Stiff spent grease drops from a beading machine's gears into a folded 2 mm steel pan, whose open front end has to be closed so that the grease stays in until it is scooped out once a year. Inside, the pan's floor is 88 mm wide, with 2 mm bend radii, and its sides flare to a width of 248 mm at 123 mm above the floor. At assembly the pan is pushed forward along the shaft, front end first, under a drive wheel that is already fitted and whose teeth come down to 112 mm above the pan's floor; 60 are needed a year.

What is wanted is a dam, not a full wall. The pan's front end has to pass under the drive wheel, so anything higher than 112 mm would strike the teeth. I stop the plate at 102 mm, which leaves 10 mm for the fitters to steer by.

Below that edge it fills the pan's section: 88 mm wide at the floor, 221 mm at the top, with 2 mm corner radii that follow the bends. It lies inside the pan rather than against its end, so it can be welded along the floor and both sides, and the weld is also the seal.

It is laser cut from 2 mm DC01, the same sheet as the pan, so the two weld evenly. It needs no bends or holes. It is powder coated together with the pan after welding.

CAD program (build123d, mm):

```python
"""Gear pan front. Welded along the floor and both sides into the pan's front end, so that spent grease stays in.
Drawn upside down: y = 0 is the pan's rim and y points down, so the pan's floor is at y = 212 and the plate's free top edge at y = 110.
"""

from build123d import *

SHEET = 2
SHEET_R = 2
Z_CASE = 890
Z_PAN_FRONT = 780
CASE_W, CASE_H, CASE_SHOULDER, CASE_TOP = 252, 214, 90, 90
PZ = (0, 0, 1)


def outline(points, plane=Plane.XY):
    """A closed outline through (u, v) or (u, v, corner radius)."""
    with BuildSketch(plane) as sketch:
        with BuildLine():
            Polyline(*[p[:2] for p in points], close=True)
        make_face()
        for u, v, radius in (p for p in points if len(p) == 3):
            fillet(sketch.vertices().sort_by_distance((u, v, 0))[0], radius)
    return sketch.sketch


CASE_CORNERS = [(CASE_W / 2, 0), (CASE_W / 2, CASE_SHOULDER), (CASE_TOP / 2, CASE_H), (-CASE_TOP / 2, CASE_H), (-CASE_W / 2, CASE_SHOULDER), (-CASE_W / 2, 0)]


def case_section():
    return outline([CASE_CORNERS[0], *[(*p, SHEET + SHEET_R) for p in CASE_CORNERS[1:-1]], CASE_CORNERS[-1]])


with BuildPart() as part:
    with BuildSketch():
        add(case_section())
        offset(amount=-SHEET)
        Rectangle(CASE_W, 2 * (Z_CASE - Z_PAN_FRONT), mode=Mode.SUBTRACT)
    extrude(amount=SHEET, dir=PZ)

result = part.part
```
